Holds one inductive sensor beside a gripper's finger. Heights are from the robot face; "out" is along the jaw's line from the centre, "beside" is across it.
- Mounting: a vertical wall 23.5 mm beside the line, with M4 threads 60.5 and 69.5 mm out, both 59 mm high. The wall rises from a ledge at 50 mm to 68 mm.
- Sensor: M8 x 1, 22 mm long, upright, with two 13 mm nuts. Its upper face belongs at 60.25 mm, 40 mm beside the line.
- Setting: 91 mm out at first. Users must be able to move it at least 3 mm either way to choose the switching point.
- Finger: 37 mm wide, centred on the line, passes between 80.5 and 112 mm out.
- Nothing may lie more than 140 mm from the centre.
- Wet with coolant all day. 300 a year.

A sensor of a few grams needs position more than strength, so one bent sheet is enough: 304 stainless, 2 mm thick, laser-cut, with a single bend of 2 mm inside radius.

The tab lies on the wall and has one slot, 16 x 4.5 mm, for both M4 screws. The slot's lower edge is only 2.55 mm above the end of the bend, less than the usual two thicknesses, and bending would pull it out of shape. So this slot is milled after bending, not laser-cut with the rest.

The shelf lies level, with its underside at 50.2 mm height, just above the ledge, and the sensor's nuts clamp it from both sides. It begins 31 mm beside the line, 12.5 mm clear of the passing finger. Its slot is 8.5 mm wide and 51 mm long, so the sensor can stand anywhere from about 63 to 106 mm out. That covers the first setting and far more than 3 mm each way.

The shelf's far corner is about 123 mm from the centre, inside the limit.

CAD program (CadQuery, mm):

```python
"""Sensor bracket. The origin lies on the wall, 56 mm out, 23.5 mm beside the line and 50.2 mm high; x runs out, y away from the wall, z up."""

import cadquery as cq

ARM_W = 47
BRACKET_T, BRACKET_R, SHELF_Z = 2, (56, 113), 50.2
BEND_R = 2  # one thickness
SHELF_IN, SHELF_OUT, SHELF_CORNER, SENSOR_SLOT_W, SENSOR_SLOT_END = 31, 49, 2, 8.5, 3
TAB_L, TAB_TOP, TAB_CORNER, TAB_SLOT_W, TAB_SLOT_L = 20, 66.5, 3.5, 4.5, 16
BRACKET_SCREW_Z = 59
SHELF_L, TAB_H = BRACKET_R[1] - BRACKET_R[0], TAB_TOP - SHELF_Z
SHELF_Y = (SHELF_IN - ARM_W / 2, SHELF_OUT - ARM_W / 2)
BEND_OUT = BEND_R + BRACKET_T


def shelf(start):
    """The shelf with its neck, which begins at y = start."""
    slot = (
        cq.Workplane("XY")
        .center(SHELF_L / 2, sum(SHELF_Y) / 2)
        .slot2D(SHELF_L - 2 * SENSOR_SLOT_END, SENSOR_SLOT_W)
        .extrude(BRACKET_T)
    )
    return (
        cq.Workplane("XY")
        .polyline([(0, start), (TAB_L, start), (TAB_L, SHELF_Y[0]), (SHELF_L, SHELF_Y[0]), (SHELF_L, SHELF_Y[1]), (0, SHELF_Y[1])])
        .close()
        .extrude(BRACKET_T)
        .edges("|Z")
        .filter(lambda e: e.Center().y > start + 1)
        .fillet(SHELF_CORNER)
        .cut(slot)
    )


def tab():
    slot = (
        cq.Workplane("XZ")
        .center(TAB_L / 2, BRACKET_SCREW_Z - SHELF_Z)
        .slot2D(TAB_SLOT_L, TAB_SLOT_W)
        .extrude(-BRACKET_T)
    )
    return (
        cq.Workplane("XY")
        .box(TAB_L, BRACKET_T, TAB_H - BEND_OUT, centered=False)
        .translate((0, 0, BEND_OUT))
        .edges("|Y and >Z")
        .fillet(TAB_CORNER)
        .cut(slot)
    )


bend = (
    cq.Workplane("YZ", origin=(0, BEND_OUT, BEND_OUT))
    .circle(BEND_OUT)
    .circle(BEND_R)
    .extrude(TAB_L)
    .intersect(cq.Workplane("XY").box(TAB_L, BEND_OUT, BEND_OUT, centered=False))
)

result = shelf(BEND_OUT).union(bend).union(tab())
```
